On the 12 mm square end of a spindle sits the part (2,000 a year) that throws a switch's 8 mm drive rod and works two interlocks. Angles are about the spindle, in the off position, counterclockwise from the right as seen from outboard. The spindle turns 110 degrees clockwise to on, but the rod only 42, from 98 degrees; the rest is lost motion. The rod's radial leg runs 14 mm inboard of the spindle's shoulder, and the torque is 3 Nm, applied with a blow. A cover latch's toe waits at radius 24.6 mm, from 282 to 296 degrees, and may move in by 2 mm only when the switch is off. An interlock tab, 10 mm wide and pivoted 54 mm left of and 31 mm above the axis, stands at 215 degrees, radius 24.6 to 27.6 mm, and must block the turn to on. Inboard of the shoulder, the toe lies from 1.5 to 3.5 mm and the tab from 0 to 11.6 mm.

One flat blank can do all three jobs if two ears are bent out of it, so the part is laser cut from 4 mm S235 and zinc plated. The ears stand 68 degrees apart round the rod, which is the 110 degrees of the spindle less the rod's 42.

They meet the rod 21 mm from the axis with 3 Nm / 21 mm = 143 N. The rod's leg lies 10 mm from the plate's inner face, so a 12 mm wide ear sees about 45 MPa, a fifth of S235's yield. That is the steady load only. On the way to off, the spring turns the spindle 22 degrees before the ear strikes; with the torque rising to 3 Nm, that is about 0.6 J. An ear reaches yield at 750 N, with less than 0.01 J in it, so the rod must give way and take the rest, and no sum here shows that it does. Switch the first units a few thousand times and measure the gap between the ears. If it grows, cut the plate from S420MC, which takes the same bend and raises an ear's yield to 1,340 N, and repeat the test.

The rim has a radius of 24 mm, 0.6 mm short of the latch's toe. A notch down to 20 mm, from 278 to 302 degrees, lets the toe in when the switch is off; turned to on, the rim's full radius stands before 10 of the toe's 14 degrees and bars it. A tooth reaches out to 28 mm to catch the interlock tab. Its face pushes straight at the tab's pivot, so the force doesn't swing the tab out of the way.

The model, in OpenSCAD:

```openscad
// Rocker. Two ears astride the drive rod (the bail), a notched rim for the latch's toe, and a tooth for the interlock tab.
// z = 0 is the plate's inner face; the spindle's shoulder bears on z = 4, and the ears reach down, inboard.

$fn = 96;

ROD = 8;
BAIL_OFF = 98;
EAR_PLAY = 68;
SQUARE = 12;
ROCKER_T = 4;
ROCKER_R = 24;
ROCKER_NOTCH = [278, 302];
RIM_END = 42;
TOOTH_R = 28;
TOOTH = [215, 255];
eps = 1;  // degrees by which neighbouring sectors overlap

function polar(r, angle) = r * [cos(angle), sin(angle)];

function arc(r, start, end) =
    let (n = ceil(abs(end - start) / 360 * $fn))
    [for (i = [0 : n]) polar(r, start + (end - start) * i / n)];

// A tab that runs out of a flat piece along heading, and is bent square at a place, down to reach.
module ear(at, heading, t, width, reach, root) {
    bend = [-1.5 * t, -t];  // centre of the bend, whose inside radius is t
    translate([at[0], at[1], 0])
        rotate([0, 0, heading])
            rotate([90, 0, 0])
                linear_extrude(height = width, center = true)
                    polygon(concat(
                        [[-root, t], [-root, 0]],
                        [for (p = arc(t, 90, 0)) bend + p],
                        [[-t / 2, reach], [t / 2, reach]],
                        [for (p = arc(2 * t, 0, 90)) bend + p]
                    ));
}

// The section of the spindle's ends.
module square_section(play = 0) {
    offset(r = 1.5)
        square(SQUARE + 2 * play - 3, center = true);
}

module sector(r, start, end) {
    polygon(concat([[0, 0]], arc(r, start, end)));
}

ears = [[BAIL_OFF, BAIL_OFF - 90], [BAIL_OFF + EAR_PLAY, BAIL_OFF + EAR_PLAY + 90]];
roots = [for (e = ears) [for (p = [[10, 0], [27, 0], [27, -6]]) polar(p[0], e[0]) + polar(p[1], e[1])]];
flank = polar(6, TOOTH[0] + 90);  // the tooth pushes straight at the tab's pivot

module rocker() {
    linear_extrude(height = ROCKER_T)
        difference() {
            union() {
                intersection() {
                    polygon([
                        flank,
                        flank + polar(60, TOOTH[0]),
                        polar(TOOTH_R, TOOTH[1]),
                        polar(ROCKER_R - 4, ROCKER_NOTCH[0])
                    ]);
                    circle(TOOTH_R);
                }
                sector(ROCKER_R, ROCKER_NOTCH[1], RIM_END + 360);
                sector(ROCKER_R - 4, ROCKER_NOTCH[0], ROCKER_NOTCH[1] + eps);
                circle(13);
                polygon(concat(roots[0], [for (i = [2 : -1 : 0]) roots[1][i]]));
            }
            square_section(0.05);
        }
    for (e = ears)
        ear(polar(21, e[0]) + polar((ROD + ROCKER_T) / 2, e[1]), e[1], ROCKER_T, 12, -13, 8);
}

rocker();
```
